A lift gearbox rides on its output shaft and is kept from turning by an arm, which is pinned to a beam. Two of these parts, one on each side of the arm, hold the pin. At 12 hoists a year that makes 24.

From the top face of the beam, which is 60 mm wide:
- The pin's axis is 52.2 mm up, over the beam's middle. The pin is 19.8 mm in diameter.
- The arm is 50 mm thick, with a round end of 30 mm radius. The inner faces of the two parts stand 51 mm apart.
- Clips on the pin leave 8.5 mm for each part.

The arm pulls with up to 6 kN on the pair, leaning 30 degrees from upright across the beam, and reverses little. The pin also measures load, so it must sit square. The surroundings are damp and corrosive.

Each lug takes 3 kN. The clips allow 8.5 mm, so I use 8 mm plate in S235. A 50 mm wide lug keeps (50 − 20) × 8 = 240 mm² beside the hole, which gives about 13 MPa. At the foot, 1.5 kN of side pull at 52 mm brings it to about 30 MPa.

The outline is a straight shank with a round head of 25 mm radius about the pin, cut by laser. The hole is not cut with it. Welding pulls the two lugs slightly out of line, and a pin that binds would read the load wrongly. So the 20 mm holes are drilled through the pair after welding, with 0.2 mm of play on the pin. Paint comes last, with the holes masked, since a coat of 0.1 mm on their walls would take up all of that play. The bare holes are greased when the pin goes in.

CAD program (build123d, mm):

```python
"""Torque lug."""

from collections import namedtuple
from build123d import *

TOP = 4200  # height over the floor
Block = namedtuple("Block", "height length width foot bolts ring_d ring_w inner_d back front grub_z")
PIN_HOLE_D = 20
LINE_BLOCK = Block(57.2, 206, 60, 21, 159, 112, 36, 66, 19, 32.6, 24.5)  # UCP210
PEDESTAL_H = 100
PAD_T = 20
LINE_Z = TOP + PEDESTAL_H + PAD_T + LINE_BLOCK.height
FORK_W = 50
FORK_T = 8
GEAR_LUG = (-212, -125)
STANDING = (Align.CENTER, Align.MIN)
height = LINE_Z + GEAR_LUG[1] - TOP

with BuildPart() as piece:
    with BuildSketch(Plane.YZ):
        Rectangle(FORK_W, height, align=STANDING)
        with Locations((0, height)):
            Circle(FORK_W / 2)
            Circle(PIN_HOLE_D / 2, mode=Mode.SUBTRACT)
    extrude(amount=FORK_T / 2, both=True)

result = piece.part
```
